- Sits on a press rotor between its main bearing and a shoulder, passes axial load, and keeps bearing grease out of the motor behind.
- Datum: rear face of the bearing's inner ring.
- Rotor seat: 90.02 mm. The shoulder begins 12 mm behind the datum and is 94.95 mm across, with a 0.3 mm chamfer.
- A fixed ring surrounds it, with a 109 mm bore from 2 to 12 mm behind the datum.
- Load: 60 kN when the press pulls, 70 kN peak, besides the bearing's clamping.
- Speed: up to 1,800 rpm, in both directions.
- Needed: 300 a year, for ten million strokes without attention.

At 1,800 rpm the outside of the spacer moves at π x 0.108 m x 30 /s = 10 m/s. A rubbing lip would heat up and wear over ten million strokes, so the seal is a gap: 108 mm outside in the 109 mm bore, 0.5 mm a side. Two grooves, 2 mm wide and 1.5 mm deep, interrupt the film of grease that creeps along it.

The bore is 90.06 mm, so the spacer slides on by hand. Its length is the 12 mm between bearing and shoulder.

The shoulder is narrow. After chamfers the contact runs from 91.1 to 94.35 mm diameter, and 70 kN / 479 mm² = 146 MPa. 42CrMo4 takes that with the clamping on top. The piece is turned from tube, parted off and faced.

The model, in FreeCAD:

```python
"""Labyrinth spacer."""

import FreeCAD as App
import Part
from FreeCAD import Vector

EDGE = 0.5  # chamfer on turned edges
SLIP = 0.06


def contour(*steps, start=0, inside=False):
    """Corners (diameter, y) of a stepped face. A step is (diameter, length), with its front and rear chamfers if they aren't EDGE."""
    sign, corners = 1 if inside else -1, []
    for k, (d, length, *chamfers) in enumerate(steps):
        front, rear = chamfers or (EDGE, EDGE)
        front *= bool(d) and (k == 0 or sign * (steps[k - 1][0] - d) > 2 * front)
        rear *= bool(d) and (k == len(steps) - 1 or sign * (steps[k + 1][0] - d) > 2 * rear)
        corners += [(d + 2 * sign * front, start), (d, start + front), (d, start + length - rear), (d + 2 * sign * rear, start + length)]
        start += length
    return list(dict.fromkeys((round(d, 3), round(y, 3)) for d, y in corners))


def bore(*steps, start=0):
    return contour(*steps, start=start, inside=True)


MAIN_D = 90  # bore of the main bearing
RING_L = 12
LABYRINTH_D = 108
SPACER_OUTSIDE, SPACER_INSIDE = contour((LABYRINTH_D, RING_L)), bore((MAIN_D + SLIP, RING_L))
SPACER_GROOVES = [(LABYRINTH_D - 3, LABYRINTH_D, y, 2) for y in (3, 7)]


def half_section(outside, inside):
    points = [Vector(d / 2, y, 0) for d, y in outside + inside[::-1]]
    return Part.Face(Part.makePolygon(points + points[:1]))


def groove(root, mouth, y, width):
    section = half_section([(root, y), (root, y + width)], [(mouth, y), (mouth, y + width)])
    return section.revolve(Vector(0, 0, 0), Vector(0, 1, 0), 360)


spacer = half_section(SPACER_OUTSIDE, SPACER_INSIDE).revolve(Vector(0, 0, 0), Vector(0, 1, 0), 360)
for size in SPACER_GROOVES:
    spacer = spacer.cut(groove(*size))

result = spacer
Part.show(result)
```
